Close the electrical gap between a plug's metal shell and the cage round it. The plug is 13.55 x 8.55, and the cage stands up to 0.3 mm off each face. From the cage mouth to 8.2 mm inside, the shell is recessed by 0.1 on its top, its sides and the outer parts of its belly; the middle 7.9 mm of the belly belongs to a latch and must stay free. The lengthwise edges of the recessed shell are rounded 0.45. In the belly, 3.95 to 5.45 mm either side of the middle, two pockets, 0.425 deep from the recessed face, start 6.05 mm inside the mouth and end in a wall 8.2 mm inside it. The part is pushed on over the plug's nose and must stay on when the plug is drawn out. It sees repeated plugging, dry air and 0 to 70 °C, and 400,000 are needed each year.

A 0.1 mm recess leaves room only for foil that is also a spring, so I use stainless spring steel 301, 0.05 thick, cut and formed in a progressive die.

A band 2.9 wide clasps the shell like a C, round top and sides and in under the belly as far as 4.1 from the middle, clear of the latch. Thirteen fingers grow from it toward the cage mouth: five on top, three on each side and two below. Each is 2.05 wide and bows out to 0.39 above the plug's face, so it still presses when the gap is 0.3. The fingers are rooted on the nose side, so the cage meets a slope and not a free end.

At each end of the C a barb, 1.2 wide, is bent 0.3 into its pocket. Its edge faces the pocket's front wall and keeps the gasket from sliding off forward. Bend radii are 0.4, eight thicknesses, which suits hard strip.

The model, in CadQuery:

```python
"""EMI gasket."""

import math

import cadquery as cq

S_W = 13.55
S_H = 8.55
S_RECESS = 0.1
GASKET_T, GASKET_R, GASKET_END, GASKET_LIP = 0.05, 0.4, 8.1, 4.1
CLASP_Y, CLASP_BOTTOM, CLASP_TOP = S_W / 2 - S_RECESS + GASKET_T / 2, S_RECESS - GASKET_T / 2, S_H - S_RECESS + GASKET_T / 2
BARB_ROOT, BARB_X, BARB_W, BARB_H, BARB_SLIT = 5.9, 6.2, 1.2, 0.3, 0.4
FINGER_ROOT, FINGER_BEND, FINGER_CREST, FINGER_TIP, FINGER_BOW, FINGER_W, FINGER_STEP = 5.2, 4.9, 2.7, 0.15, 0.45, 2.05, 2.55


def sheet_side(points, radius, offset):
    """One side of a sheet, offset to the left of its middle line: the start, three points for each bend's arc, the end."""
    points = [cq.Vector(x, y) for x, y in points]
    ways = [(q - p).normalized() for p, q in zip(points, points[1:])]
    lefts = [cq.Vector(-way.y, way.x) for way in ways]
    side = [points[0] + lefts[0] * offset]
    for i, corner in enumerate(points[1:-1]):
        turn = 1 if ways[i].cross(ways[i + 1]).z > 0 else -1
        setback = radius * math.tan(ways[i].getAngle(ways[i + 1]) / 2)
        start = corner - ways[i] * setback
        end = corner + ways[i + 1] * setback
        centre = start + lefts[i] * (turn * radius)
        side += [
            start + lefts[i] * offset,
            centre + (corner - centre).normalized() * (radius - turn * offset),
            end + lefts[i + 1] * offset,
        ]
    return side + [points[-1] + lefts[-1] * offset]


def bent(plane, points, thickness, radius, width):
    """A strip of sheet along a middle line."""
    left = sheet_side(points, radius + thickness / 2, thickness / 2)
    right = sheet_side(points, radius + thickness / 2, -thickness / 2)
    outline = plane.moveTo(left[0].x, left[0].y)
    for side in (left, right[::-1]):
        if side is not left:
            outline = outline.lineTo(side[0].x, side[0].y)
        for i in range(1, len(side) - 1, 3):
            outline = outline.lineTo(side[i].x, side[i].y).threePointArc(
                (side[i + 1].x, side[i + 1].y), (side[i + 2].x, side[i + 2].y)
            )
        outline = outline.lineTo(side[-1].x, side[-1].y)
    return outline.close().extrude(width)


def finger_seats():
    """Where the gasket's fingers stand: y, z of the sheet's middle, and the turn about x that faces outward."""
    return ([(k * FINGER_STEP, CLASP_TOP, 90) for k in range(-2, 3)]
            + [(side * CLASP_Y, S_H / 2 + k * FINGER_STEP, 90 - 90 * side) for side in (-1, 1) for k in (-1, 0, 1)]
            + [(side * (GASKET_LIP + FINGER_W / 2), CLASP_BOTTOM, -90) for side in (-1, 1)])


half = [(CLASP_Y, CLASP_TOP), (CLASP_Y, CLASP_BOTTOM), (GASKET_LIP, CLASP_BOTTOM)]
bow = [(FINGER_ROOT + 0.3, 0), (FINGER_BEND, 0), (FINGER_CREST, FINGER_BOW), (FINGER_TIP, 0)]
barb = [(BARB_ROOT, CLASP_BOTTOM), (BARB_X, CLASP_BOTTOM), (GASKET_END, CLASP_BOTTOM + BARB_H)]

part = bent(
    cq.Workplane("YZ", origin=(FINGER_ROOT, 0, 0)),
    [(-y, z) for y, z in reversed(half)] + half,
    GASKET_T, GASKET_R, GASKET_END - FINGER_ROOT,
)
finger = bent(cq.Workplane("XY", origin=(0, 0, -FINGER_W / 2)), bow, GASKET_T, GASKET_R, FINGER_W)
for y, z, turn in finger_seats():
    part = part.union(finger.rotate((0, 0, 0), (1, 0, 0), turn).translate((0, y, z)))

# A barb at each end springs into its pocket in the plug's belly
part = part.cut(
    cq.Workplane("XY", origin=((BARB_ROOT + GASKET_END) / 2, 0, 0))
    .box(GASKET_END - BARB_ROOT, 2 * (GASKET_LIP + BARB_W + BARB_SLIT), 2)
)
for offset in (GASKET_LIP, -GASKET_LIP - BARB_W):
    part = part.union(bent(cq.Workplane("XZ", origin=(0, -offset, 0)), barb, GASKET_T, GASKET_R, BARB_W))

result = part
```
